- Grips one end of a phone or tablet, in a robot's hand, through a soft pad.
- Pad: self-adhesive, 18 × 32 × 5 mm. Its centre must lie 39 mm below the rail that carries the jaw.
- Rail: flat underside, 20 mm wide. M5 screws come down through a slot whose end centres are 26.5 and 138 mm from the finger's first thread; 9.5 mm of each screw emerges.
- That thread is 30 mm from the hand's middle. The pads must shut on items 145 to 300 mm long.
- The jaw must not turn in the slot.
- Load at the pad: up to 380 N outwards from the grip, and 30 N in any other direction.
- 3,000 a year, in pairs.

An angle does this job: a foot against the rail and a leg down to the pad. Its whole outline lies in one plane, so I mill it from 20 mm 6061-T6 plate, lying on its side.

The foot is 56 mm long and 12 mm thick, so the screw ends stay inside it. Two M5 threads, 9 mm apart, stop it from turning. The pad's face comes 8 mm outboard of the inner screw, which gives openings from 129 to 334 mm along the slot.

The leg is 10 mm thick and ends 55 mm below the rail, level with the pad's lower edge. At 380 N its root sees 380 × 27 / 333 = 31 MPa, far below the alloy's yield. The inside corner has a 4.2 mm radius, which an 8 mm cutter can follow.

The model, in OpenSCAD:

```openscad
// Jaw.

$fn = 96;
eps = 0.05;

rail_width = 20;

// the pads shut to 146 as set, and to 129 to 334 along the slots
jaw_start = 2;
jaw_end = 58;
jaw_thick = 12;
jaw_leg = 10;
jaw_long = 55;
jaw_bolts = [[35, 0], [44, 0]];
bolt_d = 5;

corner_r = 0.5;
inner_r = 4.2;

module jaw_outline() {
    offset(r = corner_r) offset(delta = -corner_r)
        offset(r = -inner_r) offset(delta = inner_r)
            polygon([
                [jaw_start, 0],
                [jaw_start, -jaw_thick],
                [jaw_end - jaw_leg, -jaw_thick],
                [jaw_end - jaw_leg, -jaw_long],
                [jaw_end, -jaw_long],
                [jaw_end, 0]
            ]);
}

// The holes open through the flat underside, but stop at its level within the inner fillet.
module rail_bolts() {
    difference() {
        for (spot = jaw_bolts)
            translate([spot[0], spot[1], -jaw_thick - eps])
                cylinder(d = bolt_d, h = jaw_thick + 2 * eps);
        translate([jaw_end - jaw_leg - inner_r + eps, -rail_width / 2, -jaw_thick - 1])
            cube([jaw_leg, rail_width, 1]);
    }
}

difference() {
    rotate([90, 0, 0])
        linear_extrude(height = rail_width, center = true)
            jaw_outline();
    rail_bolts();
}
```
